In each of a machine's two presses, four chromed steel posts slide through a steel bed and pull the upper tool down. Each post needs a guide in the bed.
- Post diameter 34.96 mm, stroke 25 mm, up to 75 strokes a minute for 6,000 hours a year.
- Bore in the bed 48 H7, through 50 mm of plate.
- At 40 kN the crank's link also pushes sideways with 1 kN. That is 250 N a post, acting 455 mm below the bed's top.
- The guide must not creep down through its bore.
- Grease goes in weekly through an M6 nipple that needs a 10 mm flat seat. It must be reached from above the bed.
- Behind the rear posts a feed slide passes 33 mm from the post's axis, just above the bed.
- Behind one front post of one press the scrap chopper's block stands on the bed, 32 mm from the post's axis.
- Clean room, 20 to 26 °C.
- Quantity: 320 a year.

Side load on a long lever sets the length. 250 N acting 427 mm below the bush's middle is 107 N m, and 6M/(dL²) over 88 mm of length gives about 2.4 MPa at the ends of a plain bore. A bush only as long as the 50 mm bed would see about 7.4 MPa and wear faster.

So 72 mm sit below the bed's top and 16 in a flange above it. The flange stops the bush from creeping down, and its edge is high enough for the nipple's 10 mm seat. At 62 mm diameter it stays 2 mm clear of the feed slide and 1 mm clear of the chopper's block.

CuSn12 bronze runs well on the chromed post under grease. The bush is turned from cast tube, seat and bore in one chucking, so they are concentric. The seat is 48.04 mm for a press fit. The bore is 35.04, since pressing in closes it by up to 0.035 where the bed grips it. In the flange and in the 22 mm below the bed it stays 35.04. The post still bears over the full length, as 0.08 of play over 88 mm lets it lean about as far as 0.045 over 50.

A groove 4 mm wide and 1 deep, 8 below the upper mouth, spreads the grease round the post.

Alone, that groove would leave the lower end dry. The post carries grease no further than its 25 mm stroke, and the lower mouth, where the load peaks, lies 80 mm below the groove. So two more rings of the same section follow it, 36 mm apart, the last 8 above the lower mouth. No part of the bore is then more than 16 mm from a ring, and the post wipes grease over all of it.

A straight slot, 4 wide and 0.8 deep, joins the rings and feeds the lower two from the nipple's. It is cut on the lathe with a slotting tool, which runs out in the deeper rings. It lies 45° off the nipple's axis, because the link pushes along that axis at the front posts and across it at the rear ones. Rings and chamfered mouths together take about a quarter of the bore's resistance to tilting, which brings the ends from 2.4 to about 3.2 MPa.

The part in CadQuery (millimetres):

```python
"""Post bush."""

import cadquery as cq

PITCH = {3: 0.5, 4: 0.7, 5: 0.8, 6: 1, 8: 1.25, 10: 1.5, 12: 1.75, 16: 2, 24: 3}  # ISO 261 coarse
TIGHT = 0.04
BUSH_CLOSING = 0.04  # a bronze bush is bored this much over size, as pressing it in closes it by 0.035
PRESS_POST_D = 35
BUSH_D = 48
BUSH_L = 72
BUSH_FLANGE_D = 62
POST_BUSH_H = 16
GREASE_GROOVE, GREASE_DEEP, GREASE_WAY = (4, 1), 8, 3  # width and depth; its middle from either mouth of the bush; drilling
GREASE_RINGS, GREASE_SLOT = 3, (4, 0.8)  # the slot's width and depth: shallower than the rings, so that its tool runs out in them


def grease_port(body, seat, rise, way):
    """A spot face under a round surface, the thread for a DIN 71412 nipple M6, and the way on to the groove."""
    m, depth = 6, 6
    body = body.cut(seat.circle(10 / 2).extrude(rise))
    # Blind threads, drilled three pitches deeper.
    body = body.cut(seat.circle((m - PITCH[m]) / 2).extrude(-(depth + 3 * PITCH[m])))
    body = body.cut(seat.circle(m / 2).extrude(-depth))
    return body.cut(seat.circle(GREASE_WAY / 2).extrude(-way))


def guide_bush(high):
    """Its flange stands on z = 0."""
    seat, hole = BUSH_D + TIGHT, PRESS_POST_D + BUSH_CLOSING
    groove = PRESS_POST_D + 2 * GREASE_GROOVE[1]
    low = high - GREASE_DEEP - GREASE_GROOVE[0] / 2
    upper = low + GREASE_GROOVE[0]
    step = (high + BUSH_L - 2 * GREASE_DEEP) / (GREASE_RINGS - 1)  # from ring to ring
    rings = [(d, z - k * step) for k in range(GREASE_RINGS) for d, z in ((hole, upper), (groove, upper), (groove, low), (hole, low))]
    profile = [(hole, 0.5 - BUSH_L), (hole + 1, -BUSH_L), (seat - 1, -BUSH_L), (seat, 2 - BUSH_L), (seat, 0), (BUSH_FLANGE_D, 0), (BUSH_FLANGE_D, high - 0.5),
               (BUSH_FLANGE_D - 1, high), (hole + 4, high), (hole, high - 2),
               *rings]
    return (
        cq.Workplane("XZ")
        .polyline([(d / 2, z) for d, z in profile])
        .close()
        .revolve(360, (0, 0, 0), (0, 1, 0))
    )


def grease_slot():
    """Joins the rings, 45 degrees off the nipple's axis and so off the line of the side load."""
    (width, deep), start = GREASE_SLOT, GREASE_DEEP - BUSH_L
    slot = cq.Workplane("XY", origin=(0, 0, start)).box(PRESS_POST_D / 2 + deep, width, POST_BUSH_H - GREASE_DEEP - start, centered=(False, True, False))
    return slot.rotate((0, 0, 0), (0, 0, 1), 45)


def post_bush_nipple():
    return cq.Workplane("XZ", origin=(0, 1 - BUSH_FLANGE_D / 2, POST_BUSH_H - GREASE_DEEP))


bush = guide_bush(POST_BUSH_H).cut(grease_slot())
result = grease_port(bush, post_bush_nipple(), 1, 13)
```
